Design the end piece that closes the bottom of a welding table's leg and holds its levelling foot.

Heights are from the leg's lower face. The leg tube, 76.1 mm outside with a 5 mm wall and an unmachined bore of nominally 66.1 mm, starts at 20 mm. The piece stays in it permanently.

The foot's stem has an M30 x 2 thread. Its end stands at 80 mm with the foot wound fully in and at 37 mm with it wound out; the last 1.5 mm is a chamfer. The thread must stay fully engaged throughout. A brass-tipped M10 x 20 set screw, 10 mm up, presses on the stem from the side to hold the setting, and must not stick out.

One leg may carry 20 kN. On a sloping floor that force can act 22.5 mm off the stem's axis. Floors are dusty and legs get knocked. 1,200 a year.

The sloping floor governs the thread's length. 20 kN x 22.5 mm puts 450 N m into the plug. Spread linearly along 35 mm of M30 thread, 6M/dL² gives a peak pressure of about 73 MPa; a 20 mm thread would see three times that. With the foot wound out, the stem's full thread reaches 35.5 mm, so all 35 mm still engage. The hole runs right through, because the stem rises into the tube when wound in.

Outside, a 20 mm rim matches the tube's 76.1 mm and carries its end. The upper 15 mm is a 64 mm spigot with 1 mm of play a side for the unmachined bore. Both outer ends have 1 mm chamfers.

The M10 cross hole sits at mid-rim, with 5 mm of steel above and below. It is 23 mm long, so the 20 mm screw ends 3 mm below the surface.

The plug is turned and tapped from S355 bar, which welds well to the tube. The cross hole is tapped after welding, and the leg is powder-coated.

The part in build123d (millimetres):

```python
"""Leg plug. Closes the bottom of a leg, tapped for the foot and its lock screw."""

from build123d import *

LEG_D = 76.1
FOOT_THREAD = 30
PLUG_D, PLUG_IN, PLUG_LEAD = 64, 15, 1  # the spigot enters the narrowest bore that such tube has
PLUG_RIM = 20
PLUG_H = PLUG_RIM + PLUG_IN
LOCK_D = 10
UP = (Align.CENTER, Align.CENTER, Align.MIN)

with BuildPart() as plug:
    Cylinder(LEG_D / 2, PLUG_RIM, align=UP)
    Cylinder(PLUG_D / 2, PLUG_H, align=UP)
    rims = plug.edges().filter_by(GeomType.CIRCLE).sort_by(Axis.Z)
    chamfer([rims[0], rims[-1]], PLUG_LEAD)
    Hole(FOOT_THREAD / 2)
    with Locations((0, 0, PLUG_RIM / 2)):
        Cylinder(LOCK_D / 2, LEG_D, rotation=(0, 90, 0), align=UP, mode=Mode.SUBTRACT)

result = plug.part
```
